This plate does two jobs on the inner face of a chassis rail: it carries one end of the lift shaft, and it holds the guide prong that steers a doll toward the pick-up belt. One per side, two in all.

Take the lift shaft's axis as datum, x forward and z up.

- The shaft runs in a flanged bush, 7.03 outside, with a 1 mm flange. Load about 150 N if the lift jams.
- The rail is 7.94 high, centred at z -11, with M3 bolts at x -14 and 12.
- The prong is a 4 mm rod that starts at x 50 and runs forward at z -31. An M2 screw holds it at x 55; a clamp holds it at x 69 with M2 screws 3.1 above and below.
- A stay chain pulls rearward on an M2 screw at (60.5, -37.5).

The prong's tip is at (160, -63); a doll may rest 10 N on it. Between rail face and shaft head 3.0 mm is free for plate and bush flange.

Everything lies in one plane, so a flat laser-cut plate does both jobs. The 3.0 mm gap less the 1 mm flange leaves 2 mm, and 1.9 mm 5052 sheet fits.

The outline is a block round the shaft and rail bolts, with a limb that drops forward to the prong. The narrowest place is the neck between them, about 14 mm wide. A doll on the tip gives 10 N x 144 mm = 1,440 N mm there. Over 1.9 x 14²/6 = 62 mm³ that is 23 MPa in the plate's own plane, so the limb needs no rib.

The limb is 18 mm deep at its front end, which leaves metal round the clamp screws and the stay's screw below them.

The bush seat is drilled and reamed to 7 mm after cutting, because a laser edge is too rough and tapered for a press fit. The screw holes, 3.2 and 2.2 mm, stay as cut.

The model, in CadQuery:

```python
"""Prong plate, drawn flat: the origin is on the lift shaft's axis, x points forward, y is the brief's z, and z runs through the thickness.

The places below are chassis coordinates; from_lift measures them from the shaft.
"""

import cadquery as cq

PLATE = 1.9
CLEAR = {2: 2.2, 3: 3.2}
RAIL_Z = 68
BUSH_SEAT = 7
CLAMP_HOLES = (-3.1, 3.1)
LIFT_X = 231
LIFT_Z = 79
LIFT_BOLTS_X = (217, 243)
PRONG_Z = 48
PRONG_BOLT_X = 286
PRONG_CLAMP_X = 300
STAY_X, STAY_Z = (14, 291.5), 41.5


def outline(points, radius=1.5):
    """A polygon with rounded corners."""
    return cq.Sketch().polygon([*points, points[0]]).vertices().fillet(radius).reset()


def from_lift(points):
    return [(x - LIFT_X, z - LIFT_Z) for x, z in points]


LIFT_BOLTS = from_lift([(x, RAIL_Z) for x in LIFT_BOLTS_X])

corners = [(208, 63), (240, 63), (248, 37), (304, 37), (305, 55), (282, 64), (254, 64), (252, 86), (208, 86)]
result = (
    cq.Workplane("XY")
    .placeSketch(outline(from_lift(corners)))
    .extrude(PLATE)
    .faces(">Z")
    .workplane(origin=(0, 0, 0))
    .hole(BUSH_SEAT)
    .pushPoints(LIFT_BOLTS)
    .hole(CLEAR[3])
    .pushPoints(from_lift([(PRONG_BOLT_X, PRONG_Z), *[(PRONG_CLAMP_X, PRONG_Z + z) for z in CLAMP_HOLES], (STAY_X[1], STAY_Z)]))
    .hole(CLEAR[2])
)
```
